An electronics box on a sewer crawler needs its upper half. The datum is the rear pivot's axis at mid-width, with y forward and z up from the joint face; mm.

1. Lower half: outline x ±41, y 9 to 185, corners of radius 20, walls 5 thick. M4 threads at x ±30, y 22 and 172; two 3 mm dowels stand 3 proud at x 36, y 27.5 and 166.5. Its face has the O-ring, which bends inside the screws.
2. A computer under the lid gives off 8 W. The soft pad on its processor, 20 x 20 at x 0, y 86, ends 0.6 above the joint when free and wants that much squeeze.
3. A service socket goes in the front face at z 17: 22 body, M3 screws on a 24 square.
4. Headroom of 30 for plugs; outside height up to 40.
5. It holds 1 bar and lives in wet sewer air.
6. Ten a year.

Only four screws hold about 1.2 kN of air pressure, 300 N each, and the front pair is 150 mm from the rear pair. A flat lid would gape between them. This one is a box 36 mm deep, and its walls act as stiff beams along the seal.

It is milled from a block of 6061-T6, outside first, and black anodised. The corners are scooped out down to a 3 mm flange, so short M4 screws do and a key reaches them from above. The inner wall follows the scoops to keep clear of the screws.

The roof is 3 mm: 0.5 × 0.1 × 72² / 3² = 29 MPa. The front wall is 8 mm, so the socket's threads stay blind.

A solid post, 20 mm square, comes down to the joint face and presses the pad. Over its 33 mm the 8 W cost only about 4 °C, and the whole lid then sheds the heat.

CAD program (CadQuery, mm):

```python
"""Arm lid. Here z counts from the rear pivot's axis, so the joint face is at z = 58; y runs forward, so AFT points to the box's front."""

import math
import cadquery as cq

SIDES = (1, -1)
DOWN = (0, 0, -1)
AFT = (0, 1, 0)
PITCH = {2: 0.4, 2.5: 0.45, 3: 0.5, 4: 0.7, 5: 0.8, 6: 1.0, 8: 1.25}
CLEAR = {2: 2.4, 2.5: 2.9, 3: 3.4, 4: 4.5, 5: 5.5}
SLIP = 0.03
DOWEL_D = 3
DOWEL_PROUD = 3
LEAD_IN = 0.4  # the chamfer at the mouth of a fitted hole
EDGE_BREAK = 0.3  # on edges that a hand meets
BOX_X, BOX_REAR, BOX_FRONT, BOX_CORNER, BOX_WALL = 41, 9, 185, 20, 5
BOX_MID = (BOX_REAR + BOX_FRONT) / 2
BOX_SEAM = 58
BOX_TOP = 94
LID_FLANGE, LID_ROOF, LID_FRONT_WALL, SCALLOP_R, SCALLOP_X, SCALLOP_IN = 3, 3, 8, 11, 32, 12
LID_SCREWS = [(s * 30, y) for s in SIDES for y in (BOX_REAR + 13, BOX_FRONT - 13)]
LID_DOWELS = [(36, y) for y in (BOX_REAR + 18.5, BOX_FRONT - 18.5)]
PORT_Z = 75
PORT_D = 22
PORT_SCREW = 12
STACK_Y = 88
HEAT_POST = 20
HEAT_POST_Y = STACK_Y - 2


def belt(workplane, circles):
    """The closed line, anticlockwise, that is tangent to circles (u, v, radius); a negative radius is a hollow."""
    runs = []
    for (ua, va, ra), (ub, vb, rb) in zip(circles, circles[1:] + circles[:1]):
        turn = math.atan2(vb - va, ub - ua) + math.asin((ra - rb) / math.hypot(ub - ua, vb - va))
        out_u, out_v = math.sin(turn), -math.cos(turn)
        runs.append(((ua + out_u * ra, va + out_v * ra), (ub + out_u * rb, vb + out_v * rb)))
    line = workplane.moveTo(*runs[0][0])
    for (_, end), (following, _) in zip(runs, runs[1:] + runs[:1]):
        line = line.lineTo(*end).tangentArcPoint(following, relative=False)
    return line.close()


def box_room(front_wall):
    """The inside of arm or lid, which dodges the four corner screws."""
    r, hollow = 6.5, SCALLOP_R + BOX_WALL
    side = BOX_X - BOX_WALL - r
    quarter = lambda wall: [(side, 34.5, r), (SCALLOP_X, SCALLOP_IN, -hollow), (9.3, wall + r, r)]  # x, in from the end, radius
    right = [(x, BOX_REAR + y, r) for x, y, r in quarter(BOX_WALL)[::-1]] + [(x, BOX_FRONT - y, r) for x, y, r in quarter(front_wall)]
    return right + [(-x, y, r) for x, y, r in right[::-1]]


LID_ROOM = box_room(LID_FRONT_WALL)
PORT_SCREWS = [(s * PORT_SCREW, PORT_Z + t * PORT_SCREW) for s in SIDES for t in SIDES]

# Seen from outside, x runs the other way on both of these faces
joint_face = cq.Workplane(cq.Plane(origin=(0, 0, BOX_SEAM), xDir=(-1, 0, 0), normal=DOWN))
front_face = cq.Workplane(cq.Plane(origin=(0, BOX_FRONT, 0), xDir=(-1, 0, 0), normal=AFT))

scallops = (
    cq.Workplane("XY", origin=(0, BOX_MID, BOX_SEAM + LID_FLANGE))
    .rarray(2 * BOX_X, BOX_FRONT - BOX_REAR, 2, 2)
    .rect(2 * (BOX_X - SCALLOP_X + SCALLOP_R), 2 * (SCALLOP_IN + SCALLOP_R))
    .extrude(BOX_TOP - BOX_SEAM - LID_FLANGE)
    .edges("|Z")
    .fillet(SCALLOP_R)
)

room = belt(cq.Workplane("XY", origin=(0, 0, BOX_SEAM)), LID_ROOM).extrude(BOX_TOP - LID_ROOF - BOX_SEAM)

# A post leads the computer's heat into the lid
heat_post = (
    cq.Workplane("XY", origin=(0, HEAT_POST_Y, BOX_SEAM))
    .rect(HEAT_POST, HEAT_POST)
    .extrude(BOX_TOP - LID_ROOF - BOX_SEAM)
    .edges("|Z")
    .fillet(1)
)

lid = (
    cq.Workplane("XY", origin=(0, BOX_MID, BOX_SEAM))
    .rect(2 * BOX_X, BOX_FRONT - BOX_REAR)
    .extrude(BOX_TOP - BOX_SEAM)
    .edges("|Z")
    .fillet(BOX_CORNER)
    .cut(scallops)
)
lid = lid.edges("|Z").edges(">Z").chamfer(EDGE_BREAK)
lid = lid.cut(room).union(heat_post)

lid = lid.copyWorkplane(joint_face).pushPoints(LID_SCREWS).hole(CLEAR[4], LID_FLANGE)
lid = (
    lid.copyWorkplane(joint_face)
    .pushPoints([(-x, y) for x, y in LID_DOWELS])
    .cskHole(DOWEL_D + SLIP, DOWEL_D + SLIP + 2 * LEAD_IN, 90, DOWEL_PROUD + 1)
)
lid = lid.copyWorkplane(front_face).pushPoints([(0, PORT_Z)]).hole(PORT_D, LID_FRONT_WALL + 2)
# Blind threads, drilled on for the tap's lead
lid = (
    lid.copyWorkplane(front_face)
    .pushPoints(PORT_SCREWS)
    .cboreHole(3 - PITCH[3], 3, 4.5, 4.5 + 2.5 * PITCH[3])
)

result = lid
```
